A profile rail is screwed on a slotted aluminium beam, 1,270 mm long. This part sits in the slot and receives the rail's screws.

All depths count from the rail's underside.

- Slot: mouth 8.2 mm wide; lips end at 3.5 mm depth; behind them it is 18 mm wide down to 7.5 mm, then narrows evenly to 10 mm at its floor, 11.5 mm deep. It is open at the beam's ends.
- Rail: 1,265 mm long, 21 screws M5 at a pitch of 60 mm, the first 30 mm from its end. Their tips reach 11 mm deep.
- At full reach a ball block pulls the rail off the beam with 2.6 kN.
- The rail is laid on after this part is in, so all threads must be found at once.
- 60 a year.

Twenty-one loose nuts would each have to be found under the rail. One bar with all the threads only needs lining up once.

It is sawn from bright flat bar, 12 x 6 mm, in S235. The 12 mm width reaches 1.9 mm under each lip. Its back lies 9.5 mm deep, where the slot is still 14 mm wide, so it slides in from the beam's end with 1 mm at each side. The M5 threads go right through the 6 mm, and the screw tips stand out by 1.5 mm, short of the slot's floor.

The 21 holes repeat the rail's 60 mm pitch. With 12 mm beyond the first and last, the bar is 1,224 mm long. Shared over one pitch, the 2.6 kN pull presses on the lips with 2,600 / (2 x 1.9 x 60) = 11 MPa. The bar is tapped in a jig and oiled.

The model, in CadQuery:

```python
"""X rail bar. x = 0 is the rail's end and z = 0 its underside; depths run toward -z."""

import cadquery as cq

SLOT_LIP = 4.5
BAR_W, BAR_T, BAR_END = 12, 6, 12  # tapped bars in the slots
RAIL_PITCH = 60
SEAT = 1
X_RAIL_HOLES = [30 + RAIL_PITCH * k for k in range(21)]

spots = X_RAIL_HOLES
d = 5
lead = BAR_END
lip = SLOT_LIP - SEAT

x0, x1 = spots[0] - lead, spots[-1] + BAR_END

bar = (
    cq.Workplane("XY", origin=(0, 0, -lip))
    .moveTo((x0 + x1) / 2, 0)
    .rect(x1 - x0, BAR_W)
    .pushPoints([(x, 0) for x in spots])
    .circle(d / 2)
    .extrude(-BAR_T)
)

result = bar
```
